This link passes the pull of a crank to a lever that raises a robot's upper arm. No encoder measures that joint, so any looseness in the link shows up directly at the tool.

Interfaces:
- two parallel steel journals of 12.01 mm, 190 mm apart;
- counted outward from the crank's outer face, each journal begins at a 14 mm shoulder 2 mm out, and the lever's face lies 8 mm out. The link may touch neither crank nor lever.

Load: up to 530 N, reversing as the arm speeds up and slows down. The link swings back and forth through part of a turn, in dust, without maintenance. Make 150 a year.

Looseness rules out plain bushes, so each eye gets a sealed 6801 ball bearing, 12 x 21 x 5 mm, with both rings tight. That fits the axial room: the link is 6 mm thick, with 1 mm free on each side.

The bearing enters from the outer face into a seat of 20.99 mm, 5 mm deep. A lip 1 mm thick, with an 18 mm hole, stops the outer ring and lets the journal's shoulder through. Both seats are bored in one set-up, which fixes their spacing and keeps them parallel.

The width of 30 mm comes from the eyes: it leaves 4.5 mm round the bearing. I mill the link from 6061 plate. It is bent, with its centre line up to 17 mm off the line between the eyes, so the load also bends it: 530 × 17 / 900 + 530 / 180 = 13 MPa. That is far below what 6061-T6 bears.

CAD program (CadQuery, mm):

```python
"""Near coupler. z counts outward from the robot's middle plane, and the crank's outer face lies at z = 29; the lever's journal stands at x = y = 0."""

import math
import cadquery as cq


def polar(radius, angle, about=(0, 0)):
    return (about[0] + radius * math.cos(math.radians(angle)), about[1] + radius * math.sin(math.radians(angle)))


def heading(a, b):
    return math.degrees(math.atan2(b[1] - a[1], b[0] - a[0]))


def between(a, b):
    return (b[0] - a[0], b[1] - a[1])


def crossing(a, ra, b, rb):
    """The pin that lies ra from a and rb from b, to the right of the line from a to b."""
    span = math.dist(a, b)
    return polar(ra, heading(a, b) - math.degrees(math.acos((span ** 2 + ra ** 2 - rb ** 2) / (2 * span * ra))), a)


LEAD_IN = 0.4
TIGHT = 0.01
BEARINGS = {"6801": (12, 21, 5, 14.9)}
LINK_T = 6
SHOULDER = (-31, 303)
CRANK_AXIS = (12, 279)
LEVER_L = 165
LEVER_ANGLE = -15.5
CRANK_L = 138
COUPLER_L = 190
COUPLER_W = 30
COUPLER_Z = 30
PIN_A = polar(LEVER_L, LEVER_ANGLE, SHOULDER)                          # lever to coupler
PIN_B = crossing(CRANK_AXIS, CRANK_L, PIN_A, COUPLER_L)                # coupler to crank
COUPLER_KNEE = (-58, -66, 90)

start, end = (0, 0), between(PIN_A, PIN_B)
*knee, bend = COUPLER_KNEE
arrive, leave = heading(start, knee), heading(knee, end)
middle = (arrive + leave) / 2
half_w = COUPLER_W / 2

# The bar bends to the right, about this centre
centre = polar(bend / math.cos(math.radians((leave - arrive) / 2)), middle - 90, knee)
outer, inner = bend + half_w, bend - half_w

# A link of even width along the path, with round ends
link = (
    cq.Workplane("XY", origin=(0, 0, COUPLER_Z))
    .moveTo(*polar(half_w, arrive + 90, start))
    .lineTo(*polar(outer, arrive + 90, centre))
    .threePointArc(polar(outer, middle + 90, centre), polar(outer, leave + 90, centre))
    .lineTo(*polar(half_w, leave + 90, end))
    .threePointArc(polar(half_w, leave, end), polar(half_w, leave - 90, end))
    .lineTo(*polar(inner, leave + 90, centre))
    .threePointArc(polar(inner, middle + 90, centre), polar(inner, arrive + 90, centre))
    .lineTo(*polar(half_w, arrive - 90, start))
    .threePointArc(polar(half_w, arrive + 180, start), polar(half_w, arrive + 90, start))
    .close()
    .extrude(LINK_T)
)

# A bearing's seat at each end; its shoulder touches the outer ring only
_, outside, width, _ = BEARINGS["6801"]
link = (
    link.faces(">Z").workplane(origin=(0, 0, 0))
    .pushPoints([start, end])
    .cboreHole(outside - 3, outside - TIGHT, width)
)

# Lead-ins of the fitting bores
link = link.faces(">Z").edges("%CIRCLE").edges(cq.selectors.RadiusNthSelector(0)).chamfer(LEAD_IN)

result = link
```
